An ROV needs buoyancy high up, beside and above its hull, to float upright. This float fills the space on one side, and a second one fills the other. Coordinates in mm: x forward, y out from the centre line, z above the skid soles.

Given:
- Length available: x 54 to 108.
- Hull tube, 120 in diameter, at y 0, z 101; drive tube, 45 in diameter, at y 0, z 210.
- A cover with rounded shoulders encloses it above about z 190, with its roof at z 249. The float is glued to a flat pad of the cover at y 67, x 69 to 93, z 197 to 219.
- Below z 186 it may reach out to y 90. A thruster guard's top lies at z 123.
- At least 280 g of net lift each, at 10 m depth in fresh water, without soaking.

Four a year.

Net lift of 280 g needs about 300 cm³ of foam. Rigid closed-cell PVC foam of 60 kg/m³ doesn't soak, and mills easily from slab.

The float is a plain slab 52 mm thick with one profile. Both faces are flat, so the same piece turned over serves the other side, and four a year need one cutting program.

The profile follows the room. Above, it is 67 wide to meet the glue pad, with 32 mm radii under the cover's shoulders. The lower of these radii starts at z 209, so flat foam meets only the bottom 12 mm of the pad's 22; above that a gap opens to 1.6 mm, which the glue must fill. The 24 × 12 mm in contact is ample for a few newtons of lift. Below the cover's edge it widens to 84, since volume there costs nothing. It ends at z 128, 5 mm above the thruster's guard.

Round cut-outs clear the hull and the drive tube by 1 and 0.5 mm, so the foam fits close but can be taken off sideways. About 6350 mm² × 52 mm gives 330 cm³, or 310 g of lift after its own weight.

CAD program (CadQuery, mm):

```python
"""Aft float, drawn flat: x is out from the centre line, y up from the skid soles, and z the thickness, from the face that lies at x 55 on the port side."""

import cadquery as cq

HULL_D = 120
HULL_Z = 101
WRIST_D = 45
UPPER_Z = 245
GEAR_MODULE = 1
GEAR_TEETH = 35
UPPER_DRIVE_Z = UPPER_Z - GEAR_MODULE * GEAR_TEETH
AFT_CORE_X = (55, 107)
CORE_FOOT = 128
CORE_HALF = 84  # under the fairing's hem the foam reaches out to the lift thrusters' intakes
AFT_CORE = ((0.5, 248, 0), (46, 245, 32), (67, 221, 32), (67, 184, 8), (CORE_HALF, 180, 8), (CORE_HALF, CORE_FOOT, 3))  # y, z, corner radius


def outline(points, thickness):
    """A plate through (x, y, corner radius)."""
    plate = cq.Workplane("XY").polyline([p[:2] for p in points]).close().extrude(thickness)
    for x, y, r in points:
        if r:
            plate = plate.edges(cq.selectors.NearestToPointSelector((x, y, thickness / 2))).fillet(r)
    return plate


def holes(d, points, thickness):
    return cq.Workplane("XY").pushPoints(points).circle(d / 2).extrude(thickness)


thickness = AFT_CORE_X[1] - AFT_CORE_X[0]
core = (
    outline([*AFT_CORE, (AFT_CORE[0][0], CORE_FOOT, 0)], thickness)
    .cut(holes(HULL_D + 2, [(0, HULL_Z)], thickness))
    .cut(holes(WRIST_D + 1, [(0, UPPER_DRIVE_Z)], thickness))
)

result = core
```
